A serving robot's face is a dark window that hides a lamp board until its two eyes light up; 200 are needed a year, for indoor use with daily wiping. The window closes an opening in the front of the hollow head and is fitted from inside: measured from the opening's lowest point on the middle line, its lower corners lie 85 mm out and 14 up, its upper corners 91 out and 88 up, and its bowed top edge peaks at 99; the corners are rounded to a radius of 4.5 mm. The head's inner face is a rounded oval about its upright axis, roughly 103 mm in half width and 111 in depth at height 43, and 108 by 113 at height 78; being a formed surface it strays by up to 0.8 mm, and the lamp board, 124 x 50, stands 61 mm in front of the axis.

The window must pass lamp light, hide what lies behind it and follow a face curved both ways. Smoked acrylic does the first two, and forming the sheet gives the curve with one simple tool. Its outer face is the head's inner face moved in by 1.5 mm, the thickness of the foam tape that will hold it, so the gap is even but for the stray of the head's wall. Where the wall runs thick, the tape is squeezed by up to 0.8 mm; where it runs thin, the gap grows to as much as 2.3 mm, and a second strip of tape is laid there.

The outline is the opening's own, grown by 4 mm all round. That makes a piece 189 x 107 mm with a 4 mm border for the tape, hidden behind the head's edge. The corners grow with it, to a radius of 8.5 mm. The wall is 2 mm on average; it carries nothing but a wiping hand. The outline is routed after forming, since a formed edge is neither true nor clean.

CAD program (CadQuery, mm):

```python
"""Visor. Its front is -y and the head's upright axis is x = y = 0; z counts from the floor, with the opening's lowest point at z = 1372."""

import math
from itertools import accumulate
import cadquery as cq

WALL = 3
VISOR_WALL = 2
VISOR_TAPE = 1.5  # foam glazing tape takes up the stray of the head's inside
# z, half width, depth to the front, fullness
HEAD_ROWS = [(1310, 44, 44, 2), (1320, 44, 44, 2), (1329, 47, 47, 2), (1337, 57, 61, 2), (1352, 78, 88, 2.1),
             (1380, 97, 108, 2.2), (1415, 106, 114, 2.2), (1450, 111, 116, 2.2), (1487, 105, 111, 2.2),
             (1520, 89, 94, 2.2), (1545, 62, 65, 2.1), (1557, 30, 32, 2), (1560, 4, 4, 2)]
VISOR_TOP, VISOR_FOOT = ((91, 1460), 1471), ((85, 1386), 1372)  # corner, and z at the middle
VISOR_CORNER, VISOR_LAP = 4.5, 4


def smooth(rows, count):
    """count rows at even steps on natural cubic splines through the given ones."""
    steps = [math.dist(a[:3], b[:3]) for a, b in zip(rows, rows[1:])]
    run, columns = [0, *accumulate(steps)], []
    for v in zip(*rows):
        bend, column = [0.0] * len(v), []
        for _ in range(40):
            for i in range(1, len(v) - 1):
                g, h = steps[i - 1], steps[i]
                bend[i] = (6 * ((v[i + 1] - v[i]) / h - (v[i] - v[i - 1]) / g) - g * bend[i - 1] - h * bend[i + 1]) / (2 * (g + h))
        for k in range(count):
            s = run[-1] * k / (count - 1)
            i = min(sum(r <= s for r in run), len(steps)) - 1
            t = (s - run[i]) / steps[i]
            column.append((1 - t) * v[i] + t * v[i + 1] - steps[i] ** 2 / 6 * t * (1 - t) * ((2 - t) * bend[i] + (1 + t) * bend[i + 1]))
        columns.append(column)
    return list(zip(*columns))


def oval(half, depth, full=2, start=90, count=22):
    """Points round a section, anticlockwise; fullness 2 is an ellipse, 3 a rounded square."""
    turns = [math.radians(start + 360 * k / count) for k in range(count)]
    radii = [(abs(math.cos(t)) ** full + abs(math.sin(t)) ** full) ** (-1 / full) for t in turns]
    return [(half * r * math.cos(t), depth * r * math.sin(t)) for r, t in zip(radii, turns)]


def skin(rings, out=0):
    """A smooth solid lofted through rings of points, each moved out along the surface's normal; a chord closes it on the side that is trimmed away."""
    sections = []
    for i, ring in enumerate(rings):
        below, above, n = rings[max(i - 1, 0)], rings[min(i + 1, len(rings) - 1)], len(ring)
        rounds = [(ring[(k + 1) % n] - ring[k - 1]) * 8 - (ring[(k + 2) % n] - ring[k - 2]) for k in range(n)]
        points = [p + way.cross(b - a).normalized() * out for p, way, a, b in zip(ring, rounds, below, above)]
        if i in (0, len(rings) - 1):  # the ends stay flat
            way = (ring[n // 4] - ring[0]).cross(ring[n // 2] - ring[0]).normalized()
            level = sum(p.dot(way) for p in points) / n
            points = [p + way * (level - p.dot(way)) for p in points]
        bow = cq.Edge.makeSpline(points[2:-1], parameters=list(range(n - 3)))
        sections.append(cq.Wire.assembleEdges([bow, cq.Edge.makeLine(points[-2], points[2])]))
    return cq.Workplane(obj=cq.Solid.makeLoft(sections))


def upright(rows, count):
    """Rings for the front half. A full section's middle lies a little past the seam, which gives the half its draft."""
    rings = []
    for z, half, depth, full in smooth(rows, count):
        lean = max(0.22 * (full - 2), 0)
        wide = half / (1 - (lean / (1 + lean)) ** full) ** (1 / full)
        rings.append([cq.Vector(x, y + lean * depth, z) for x, y in oval(wide, depth * (1 + lean), full)])
    return rings


def visor_outline(lap=0):
    """The visor's outline seen from the front, drawn out forwards from the head's axis."""
    ((top_x, top_z), crown), ((foot_x, foot_z), chin) = VISOR_TOP, VISOR_FOOT
    return (
        cq.Workplane("XZ")
        .moveTo(-top_x - lap, top_z + lap)
        .threePointArc((0, crown + lap), (top_x + lap, top_z + lap))
        .lineTo(foot_x + lap, foot_z - lap)
        .threePointArc((0, chin - lap), (-foot_x - lap, foot_z - lap))
        .close()
        .extrude(300)
        .edges("|Y")
        .fillet(VISOR_CORNER + lap)
    )


head = upright(HEAD_ROWS, 40)
outer = skin(head, -WALL - VISOR_TAPE)
inner = skin(head, -WALL - VISOR_TAPE - VISOR_WALL)

result = outer.intersect(visor_outline(VISOR_LAP)).cut(inner)
```
